- Closes the seat of an open ball bush on a wafer reader's carriage, and keeps the bush's opening upright.
- Datum: the rod's axis, at the mouth of the seat.
- Rod: 12 mm, held from above by a straight 7 mm web. Both pass through this part and must not touch it.
- Bush: 12 mm inside, 22 mm outside, its end level with the mouth. Its 78° opening faces up, into a 13 mm wide channel in the carriage.
- Carriage: the block behind is 30 mm wide and ends 13 mm above the axis. A flat plate lies 22 mm below the axis. Two M4 threads sit 15.5 mm below it, 8 mm to each side.
- Load: only the bush's drag along the rod; knocks go into the seat.
- Cleanroom air, 15 to 35 °C, wiped with isopropanol.
- Three per reader, 180 a year.

The web decides this part, because the bush's opening is only 2 x 6 x sin 39° = 7.6 mm wide at the rod and the web takes 7. Two 2 mm pegs, 1.5 mm long, therefore reach into the opening. They let the bush roll 3° at most. Its edge then stands 6 x sin 36° = 3.53 mm from the middle, just outside the web's 3.5 mm.

The 5 mm plate and its pegs are milled from nylon. The load is small, and nylon would not score the rod if it were fitted badly. A 13 mm hole clears the rod by 0.5 mm and still covers the bush's end from 6.5 mm radius outwards. The slot above is 8.5 mm wide, which leaves 0.75 mm on each side of the web.

The foot stands on the carriage's plate. Two countersunk 4.5 mm holes take the screws, with 3.5 mm of nylon left below the countersink.

The part in CadQuery (millimetres):

```python
"""Bush retainer."""

import math

import cadquery as cq

PLATE = 15
TOP = 50
EDGE_R = 5
LIP_R = 3
BLOCK = 30
RETAINER = 5
ROD_Z = 37
ROD_SLOT = 13
RETAINER_SLOT, RETAINER_SCREWS = 8.5, [(-8, -15.5), (8, -15.5)]
PEGS = [(-5.3, 9), (5.3, 9)]
HEAD = {2: 3.8, 3: 5.6, 4: 7.5}  # DIN 963 countersunk heads
CLEAR = {2: 2.4, 2.5: 2.9, 3: 3.4, 4: 4.5, 6: 6.6}


def retainer_outline(foot=PLATE - ROD_Z):
    half, slot, top = BLOCK / 2, RETAINER_SLOT / 2, TOP - ROD_Z
    mouth = math.sqrt((ROD_SLOT / 2) ** 2 - slot**2)  # where the slot meets the rod's bore
    return (
        cq.Workplane("XY")
        .moveTo(-half, foot)
        .lineTo(half, foot)
        .lineTo(half, top - EDGE_R)
        .tangentArcPoint((-EDGE_R, EDGE_R))
        .lineTo(slot + LIP_R, top)
        .tangentArcPoint((-LIP_R, -LIP_R))
        .lineTo(slot, mouth)
        .threePointArc((0, -ROD_SLOT / 2), (-slot, mouth))
        .lineTo(-slot, top - LIP_R)
        .tangentArcPoint((-LIP_R, LIP_R))
        .lineTo(-half + EDGE_R, top)
        .tangentArcPoint((-EDGE_R, -EDGE_R))
        .close()
    )


retainer = retainer_outline().extrude(RETAINER)
retainer = retainer.faces(">Z").edges("not <Y").fillet(1.5)

# they keep the bush's opening upright
pegs = cq.Workplane("XY").pushPoints(PEGS).circle(1).extrude(-1.5)
retainer = retainer.union(pegs)

retainer = (
    retainer.faces(">Z")
    .workplane(origin=(0, 0, RETAINER))
    .pushPoints(RETAINER_SCREWS)
    .cskHole(CLEAR[4], HEAD[4], 90)
)

result = retainer
```
